A gearmotor on an outdoor robot sits half inside and half outside a sampling cabinet, because the cabinet's front wall passes through its axis. The outer half needs protection.

- Motor: 32 mm in diameter and 56 mm long, fixed by its front face to a gear housing.
- The enclosure spans from that housing's flat face to the cabinet's flat back plate, 57 mm away. Separate pillars hold the two together, so it carries no structural load.
- The cabinet's wall has a round notch of 39 mm diameter about the motor's axis. Sealant fills what is left.
- The motor's 3 mm lead leaves near its rear end and must come out inside the cabinet.
- Water jets to IP55, and knocks in passing.
- 40 a year.

A plain tube closes the motor in, since both ends meet flat faces. It is 57 mm long, the distance between them.

The bore is 33 mm, which leaves 0.5 mm round the motor. The outside is 38 mm, which leaves 0.5 mm in the notch for the sealant. The wall is therefore 2.5 mm.

A slot 6 mm wide lets the lead out. A plain hole would do once the can is on, but the can has to slide over the motor, and the 3 mm lead can't pass through the 0.5 mm gap to reach a hole. So the slot runs from the lead's place, 8 mm from the rear end, through the 49 mm to the front end, and the can slides on from behind with the lead in it. The slot goes through one side only and faces the cabinet all the way, so the wet half has no opening.

I turn it from aluminium 6061-T6. Turning squares both ends to the length, and they must sit flat to be sealed. The edges are broken by 0.3 mm, and the slot is milled in a jig with a 6 mm cutter, then deburred so that it doesn't cut the lead.

CAD program (CadQuery, mm):

```python
"""Motor can."""

import cadquery as cq

BACK_Y = -23
GEAR_LID_Y = -86
GEAR_LID_T = 6
CAN_D = 38
CAN_L = BACK_Y - GEAR_LID_Y - GEAR_LID_T


def bush(inside, outside, length, edge=0):
    """A plain ring standing on z = 0."""
    ring = cq.Workplane("XY").circle(outside / 2).circle(inside / 2).extrude(length)
    return ring.edges("%CIRCLE").chamfer(edge) if edge else ring


# for the motor's lead; open at the front end, so that the can slides on past it
slot = (
    cq.Workplane("YZ", origin=(0, 0, CAN_L))
    .slot2D(2 * (CAN_L - 8) + 6, 6, 90)
    .extrude(-CAN_D)
)

result = bush(CAN_D - 5, CAN_D, CAN_L, 0.3).cut(slot)
```
